Sixty times a year, a sheet-aluminium mast needs an upper end to which a turning camera head can be screwed. The mast measures 98 × 104 mm outside with corners of 6 mm radius, has a 3 mm wall and is welded to the underside. The head's base sits on top and brings four M6 screws at (±41, ±41) from the centre, which reach 8 mm below its seat. Cables and a 22 mm slip ring pass through the middle. Camera pods sweep round the mast at this height, and nothing may stand further than 74 mm from the centre. The 6 kg head can push sideways with 177 N, 128 mm above the seat, when the robot hits a bump.

It is a flat flange that must weld to the mast, so I laser-cut it from 5052 plate and then drill and tap it. At 8 mm thick it gives the M6 screws their full 8 mm of thread. The bump makes 177 × 0.128 = 22.7 N m, which is about 140 N on each of two screws 82 mm from the other pair.

The plate is 108 × 116 mm, so it stands 5 to 6 mm outside the mast's flat sides and leaves a shelf for the weld. With square corners it would reach 79 mm from the centre and foul the pods. Corners of 16 mm radius bring that down to 72.6 mm. They also narrow the shelf to 3.6 mm there, which still takes a 3 mm fillet.

The 60 mm bore lets the harness and its plugs through beside the slip ring.

The part in FreeCAD (millimetres):

```python
"""Mast top."""

import FreeCAD as App
import Part
from FreeCAD import Vector

BOTH = (1, -1)


def corners(u, v, at=(0, 0)):
    return [(at[0] + a * u, at[1] + b * v) for a in BOTH for b in BOTH]


MAST_BORE = 60
MAST_TOP = (108, 116, 8)
MAST_TOP_R = 16  # the pods pass these corners when they look down
BASE_SCREW = 6
BASE_SCREWS = corners(41, 41)  # four M6 on a 116 circle

length, width, height = MAST_TOP
flange = Part.makeBox(length, width, height, Vector(-length / 2, -width / 2, 0))
upright = [e for e in flange.Edges if abs(e.CenterOfMass.z - height / 2) < 1e-6]
flange = flange.makeFillet(MAST_TOP_R, upright)

bore = Part.makeCylinder(MAST_BORE / 2, height)
screws = [Part.makeCylinder(BASE_SCREW / 2, height, Vector(x, y, 0)) for x, y in BASE_SCREWS]

result = flange.cut([bore] + screws)
Part.show(result)
```
